The wing panels of a survey drone slide onto the centre body. Once a panel is on, this part keeps it from sliding off.

- It lies on top of the wing, across the joint between body and panel, where the gap is 0.4 mm.
- An M4 thread stands on each side of the joint, 12 mm from it, so 24 mm apart. Both are square to the same plane.
- The body's side has a thumb screw with a 12 mm head; the panel's side has a nylon screw with an 8 mm head.
- In a hard landing the nylon screw must break first, at an estimated 400 N. This part must survive to be used again.
- It lies in the airstream and is handled in the field, in rain and dust.
- 400 a year.

Since the nylon screw is the fuse, the link only has to outlast 400 N, and it should stand as low as possible in the airstream. That asks for thin, strong sheet that doesn't rust: 304 stainless, 1 mm thick.

The outline is a plain slot shape, 32 × 8 mm, as wide as the nylon screw's head. Its round ends have no corners to catch a sleeve. Two holes of 4.3 mm, 24 mm apart, clear the M4 screws and take up small errors between body and panel.

The weakest section is beside a hole: (8 - 4.3) × 1 = 3.7 mm², so 400 N gives 108 MPa, about half of the steel's yield strength.

The link is flat and the same both ways round, so it can't be fitted wrongly. It is cut by laser and tumbled to take off the sharp edges.

CAD program (FreeCAD, mm):

```python
"""Lock link."""

import FreeCAD as App
import Part
from FreeCAD import Vector

LOCK_PITCH = 24
LOCK_W = 8
LOCK_T = 1

x = LOCK_PITCH / 2
r = LOCK_W / 2

outline = Part.Wire([
    Part.LineSegment(Vector(-x, -r, 0), Vector(x, -r, 0)).toShape(),
    Part.Arc(Vector(x, -r, 0), Vector(x + r, 0, 0), Vector(x, r, 0)).toShape(),
    Part.LineSegment(Vector(x, r, 0), Vector(-x, r, 0)).toShape(),
    Part.Arc(Vector(-x, r, 0), Vector(-x - r, 0, 0), Vector(-x, -r, 0)).toShape(),
])
link = Part.Face(outline).extrude(Vector(0, 0, LOCK_T))

holes = [Part.makeCylinder(4.3 / 2, LOCK_T + 2, Vector(k * LOCK_PITCH / 2, 0, -1)) for k in (-1, 1)]
link = link.cut(holes)

result = link
Part.show(result)
```
